- Holds a hanging spray stalk under a drone's motor.
- Datum: the motor's axis, with x along the arm.
- Above: the finned underside of a speed controller, from x = -58 to 28 mm and 42 mm wide. It is held by four M3 screws at x = -53.5 and 23.5 mm, y = ±16 mm, which pass through this part too.
- Below: the stalk's round flange, 36 mm across, centred at x = 0, y = -16 mm. It has two M3 threads at y = -30.5 and -1.5 mm.
- The controller must lie flat on this part, so nothing may stand up between them.
- Load: 0.2 kg hanging; allow 10 N for landing jolts.
- Sprayed with pesticide and rinsed daily.
- 600 a year.

A flat plate does this job, so it is laser-cut from 3 mm 6061 sheet, with no bends.

The two stalk screws enter from above, and one lies under the controller, so its head has to disappear. Both holes are countersunk to 6.8 mm, which takes 1.7 mm of the thickness and leaves 1.3 mm under the heads. A thinner sheet would leave little there.

Four plain 3.4 mm holes let the controller's own screws hold the plate, so it needs no fixings of its own on the arm. Beside the controller the outline widens to a point 50 mm from the axis, which supports the whole 36 mm flange with metal to spare. The outline is the same on the other side, where nothing is fitted.

The model, in build123d:

```python
"""Stalk plate."""

from build123d import *

CLEAR = {3: 3.4, 4: 4.5, 5: 5.5}
MOUNT_X = (-58, 28)
ESC_HOLES = [(x, y) for x in (-53.5, 23.5) for y in (-16, 16)]
SHEET_T = 3
STALK_SINK_D = 6.8
STALK_Y = -16
STALK_SPAN = 29


def outline(points, radius=0):
    with BuildSketch(mode=Mode.PRIVATE) as sketch:
        Polygon(*points, align=None)
        if radius:
            fillet(sketch.vertices(), radius)
    return sketch.sketch


STALK_PLATE = [(MOUNT_X[0], -20), (0, -50), (MOUNT_X[1] + 3, -20), (MOUNT_X[1] + 3, 20), (0, 50), (MOUNT_X[0], 20)]
STALK_SCREWS = [(0, STALK_Y + s * STALK_SPAN / 2) for s in (-1, 1)]

with BuildPart() as plate:
    extrude(outline(STALK_PLATE, 2), SHEET_T)
    with Locations(*ESC_HOLES):
        Hole(CLEAR[3] / 2)
    with Locations(*[(x, y, SHEET_T) for x, y in STALK_SCREWS]):
        CounterSinkHole(CLEAR[3] / 2, STALK_SINK_D / 2, counter_sink_angle=90)

result = plate.part
```
